Two upright plates, 28.6 mm apart inside, carry a breaker's switching mechanism, which fills the space between them. Design the right one.

Points are (toward the supply end, out from the panel), in mm from the handle's pivot.

- Pins with 3 mm ends: (0, 0), (16, −11.6), (−26.3, −10.5), (−12.9, 10.3).
- Crossbar, 10 mm journal: (−7.3, −37). The plate is lowered over it.
- Trip bar, 6 mm shaft: (−42.3, −18). It slides in from the load end.
- Spring end, 1.2 mm wire: (15.9, −18.9).
- Stops for 4 mm pins: handle inward at (18.5, −3.5), with up to 240 N, and outward at (17.8, 6.2), with up to 230 N; crossbar outward at (11, −27.7).
- Seats at −26 out, with M3 screws at −21.8 and 19.2 along, 6.9 mm outside the inner face. Each seat is 8.4 mm wide and ends 10 mm outside that face.
- 50,000 a year.

Everything in the mechanism depends on the distances between pivots and stops, so one stamped blank of 1.5 mm steel holds them all. The die repeats them, and the three stops need no pieces of their own: the pins simply meet edges of the plate.

The handle's inward stop lies above the foot at the supply end. Its 240 N has only a short way down into that foot.

The outward stop decides the steel. Its 230 N pulls on a horn 3.5 mm wide, 4 mm to the side of the horn's middle, which makes about 350 MPa. Plain DC01 steel yields at 280 MPa at most, so the horn would bend. The handle and its pin leave no room for a wider one, so the plate is stamped from HC420LA, which yields at 420 MPa or more, a fifth above what the horn sees.

Both feet are bent outward, because the mechanism fills the inside. They end 3 mm past their screws. A closed 3.4 mm hole would leave a rim of 1.3 mm, less than the sheet's thickness, so the holes are slots, open at the end.

The lower edge has only a shallow arch over the crossbar, starting 1 mm above its axis, so the plate can be lowered onto it. The trip bar gets a slot 6.2 mm wide, open toward the load end. Pins sit in 3.1 mm holes, and a 2 mm hole takes the spring's end. The plate is zinc plated against rust.

CAD program (build123d, mm):

```python
"""Right side plate."""

from math import cos, radians, sin
from build123d import *

FEET, FOOT_X, FOOT_Z, FOOT_W = (80.5, 121.5), 21.2, 33, 8
CROSSBAR = (95, 22)
ARM_PIN = (115.5, 22)
YOKE = (102.3, 59)
RESET_PIN = (120.8, 55.5)
CRADLE = (118.3, 47.4)
LATCH = (76, 48.5)
STOP_PIN = (89.4, 69.3)
TRIP_BAR = (60, 41)
RESET = 30
OPEN = 27
STEEL_T = 1.5  # HC420LA, for the horn of the handle's outward stop
STEEL_R = 1
PIN_D = 4
TENON_D = 3
FRAME_X = 14.3
JOURNAL_D = 10
SHAFT_D = 6
HANDLE_SPRING = (1.2, 3.75, 1.5, 1)
TAIL_ANGLE = -150
TAIL_L = 6.3
TAIL_HOLE = 2
CUT = Mode.SUBTRACT


def turned(point, pivot, angle):
    y, z, a = point[0] - pivot[0], point[1] - pivot[1], radians(angle)
    return pivot[0] + y * cos(a) - z * sin(a), pivot[1] + y * sin(a) + z * cos(a)


def outline(*corners):
    """A face from its corners; a third number rounds that corner."""
    with BuildSketch() as sketch:
        Polygon(*[c[:2] for c in corners], align=None)
        for x, y, r in [c for c in corners if len(c) == 3 and c[2]]:
            fillet(sketch.vertices().sort_by_distance((x, y, 0))[0], r)
    return sketch.face()


def rect(x0, x1, y0, y1, r=0):
    (x0, x1), (y0, y1) = sorted((x0, x1)), sorted((y0, y1))
    return outline((x0, y0, r), (x1, y0, r), (x1, y1, r), (x0, y1, r))


def tile(x, y, w, h, r=0):
    return rect(x - w / 2, x + w / 2, y - h / 2, y + h / 2, r)


def disc(x, y, d):
    return Face(Wire.make_circle(d / 2)).moved(Pos(x, y))


def merged(faces, less=()):
    with BuildSketch() as sketch:
        add(faces)
        for face in less:
            add(face, mode=CUT)
    return sketch.faces()


def straight(faces, a, b, mode=Mode.ADD, plane=Plane.XY):
    """Extrudes faces of a plane from a to b along its normal."""
    return extrude([plane.offset(a).location * face for face in faces], amount=b - a, dir=plane.z_dir, mode=mode)


def bent(points, t, r):
    """The section of sheet that is bent along a centre line."""
    with BuildSketch() as section:
        with BuildLine():
            FilletPolyline(*points, radius=r + t / 2)
        trace(line_width=t)
    return section.faces()


def about(part, x=0, y=0, z=0):
    """Puts a piece's origin on its pivot or seat."""
    return Part([solid.transform_shape(Matrix(Pos(-x, -y, -z).wrapped.Transformation())) for solid in part.solids()])


def on_tangent(angle, run, z=0):
    return Vector(*turned((HANDLE_SPRING[1], -run), (0, 0), angle), z)


open_stop = turned(ARM_PIN, CROSSBAR, OPEN)[1] + PIN_D / 2
on_stop, reset_stop = RESET_PIN[1] - PIN_D / 2, turned(RESET_PIN, YOKE, RESET)[1] + PIN_D / 2
edge, x = FOOT_Z + 3.5, FRAME_X + STEEL_T / 2
with BuildPart() as plate:
    with BuildSketch(Plane.YZ.offset(FRAME_X)):
        add(outline((56, 34.5, 1), (70, 34.5, 1), (72, edge), (87, edge), (87, 23, 1), (103.5, 23, 1), (103.5, open_stop), (115, open_stop),
                    (115, edge), (128, edge, 0.8), (128, 44, 2), (123, on_stop, 0.8), (117.8, on_stop, 0.8), (117.8, reset_stop, 0.8), (121.4, reset_stop, 0.5),
                    (118.8, 71.2, 1), (114.3, 71.2, 1), (114.3, 65.5, 1), (111, 63.5, 2), (96.5, 63.5, 1), (92, 71), (86.7, 71), (82.5, 60.5), (79, 55, 3),
                    (72, 53, 3), (66, 47.5, 3), (56, 47.5, 1)))
        add(disc(*STOP_PIN, 6.6))
        with Locations(YOKE, CRADLE, LATCH, STOP_PIN):
            Circle(TENON_D / 2 + 0.05, mode=CUT)
        with Locations(Vector(CRADLE) + on_tangent(TAIL_ANGLE, -TAIL_L)):
            Circle(TAIL_HOLE / 2, mode=CUT)
        with Locations(CROSSBAR):
            Circle(JOURNAL_D / 2 + 0.15, mode=CUT)
        with Locations((TRIP_BAR[0] - 5, TRIP_BAR[1])):
            SlotCenterToCenter(10, SHAFT_D + 0.2, mode=CUT)
    extrude(amount=STEEL_T)
    for y in FEET:
        foot = bent([(x, edge + 1), (x, FOOT_Z + STEEL_T / 2), (FOOT_X + 3, FOOT_Z + STEEL_T / 2)], STEEL_T, STEEL_R)
        straight(foot, -y - FOOT_W / 2, -y + FOOT_W / 2, plane=Plane.XZ)
        straight(merged([disc(FOOT_X, y, 3.4), tile(FOOT_X + 2, y, 4, 3.4)]), FOOT_Z, FOOT_Z + STEEL_T, CUT)

result = about(plate.part, FRAME_X, *YOKE)
```
